A 6.5 kg camera turret hangs from this part under an aircraft, and landings bring 3 g. Datum is the pan axis and the part's upper face. The pan housing, 100 mm across, passes through the middle and rests on that face with a flange held by six M4 screws at radius 55.5, every 60° from the x axis. A cap with a 238 mm brim takes six M3 screws at radius 113.5, every 60° from 15° off the x axis, and a circuit board four M3 standoffs at x = ±34, y = 56 and 90. Four rubber mounts, 15 mm across with M4 threads, stand on the face at radius 140, every 90° from the x axis. Outside each hangs a 6 mm thick strut from radius 160 outwards; its toe reaches in to radius 146, 8 mm below the face. If a mount tears, the turret must neither drop past the toes nor turn off them. It is wet and salty there. Forty a year.

Everything here meets one flat face, so a laser-cut plate does the job. I take 5 mm 6061-T6, which gives the M4 and M3 screws enough thread without nuts.

A 246 mm disc carries the cap's brim. Four ears, 26 mm wide, reach out to the mounts. Each sees about 50 N in a landing, 17 mm beyond the disc: 50 x 17 / 108 mm³ = 8 MPa.

The ears run on to radius 168 and end in forks, with a slot 12 mm wide that starts at radius 155. The strut stands in it with 3 mm to each side, so the mounts can move freely, but the turret can't turn away. The toe reaches 9 mm under the solid plate behind the slot, with 3 mm of air, and catches the turret if the rubber fails. The plate is painted. The centre hole is 100.6 mm wide to allow for that. At 100.2 mm, 0.08 mm of paint on its wall would take 0.16 mm of the housing's 0.2 mm of play, and the laser's scatter of about 0.1 mm could take the rest. At 100.6 mm the two still leave 0.6 - 0.16 - 0.1 = 0.34 mm.

CAD program (FreeCAD, mm):

```python
"""Turret base. z = 0 is its underside; the upper face, the brief's datum, is at z = 5."""

import math
import FreeCAD as App
import Part
from FreeCAD import Vector

CLEAR = {2.5: 2.9, 3: 3.4, 4: 4.5, 5: 5.5, 6: 6.6, 8: 9}
DRIVE_BOARD_HOLES = [(x, y) for x in (-34, 34) for y in (-17, 17)]
TONGUE_T = 6
BASE_T = 5
BASE_D = 246
MOUNT_R = 140
STRUT_X = 160
TOE_GAP = 3
EAR_W, FORK_R = 26, 168  # the base's ears fork round the struts, so that it can't turn off the toes
CAP_SCREW_R = 113.5
HOUSING_D = 100
HOUSING_SCREW_R = 55.5
PAN_BOARD_AT = 73


def polar(r, angle):
    return r * math.cos(math.radians(angle)), r * math.sin(math.radians(angle))


def ring(r, count, start=0):
    return [polar(r, start + 360 * k / count) for k in range(count)]


def rounded_plate(x, length, width, r, angle):
    """A plate centred at x on the x axis, its corners rounded, then turned about z."""
    box = Part.makeBox(length, width, BASE_T, Vector(x - length / 2, -width / 2, 0))
    corners = [e for e in box.Edges if e.BoundBox.ZLength > BASE_T / 2]
    return box.makeFillet(r, corners).rotated(Vector(0, 0, 0), Vector(0, 0, 1), angle)


def pierced(points, d):
    """Cutters for round holes through the base."""
    return [Part.makeCylinder(d / 2, BASE_T + 2, Vector(x, y, -1)) for x, y in points]


MOUNTS = ring(MOUNT_R, 4)
CAP_SCREWS = ring(CAP_SCREW_R, 6, 15)
HOUSING_SCREWS = ring(HOUSING_SCREW_R, 6)
PAN_BOARD_POSTS = [(x, y + PAN_BOARD_AT) for x, y in DRIVE_BOARD_HOLES]

part = Part.makeCylinder(BASE_D / 2, BASE_T)
part = part.multiFuse([rounded_plate(0, 2 * FORK_R, EAR_W, 4, angle) for angle in (0, 90)]).removeSplitter()

cutters = [
    rounded_plate(FORK_R, 2 * (FORK_R - STRUT_X + TOE_GAP + 2), TONGUE_T + 2 * TOE_GAP, 2, angle)
    for angle in (0, 90, 180, 270)
]
cutters += pierced([(0, 0)], HOUSING_D + 0.6)  # room for paint and the laser's scatter
cutters += pierced(MOUNTS, CLEAR[4])
cutters += pierced(HOUSING_SCREWS, 4)  # tapped M4
cutters += pierced(CAP_SCREWS + PAN_BOARD_POSTS, 3)  # tapped M3

result = part.cut(cutters)
Part.show(result)
```
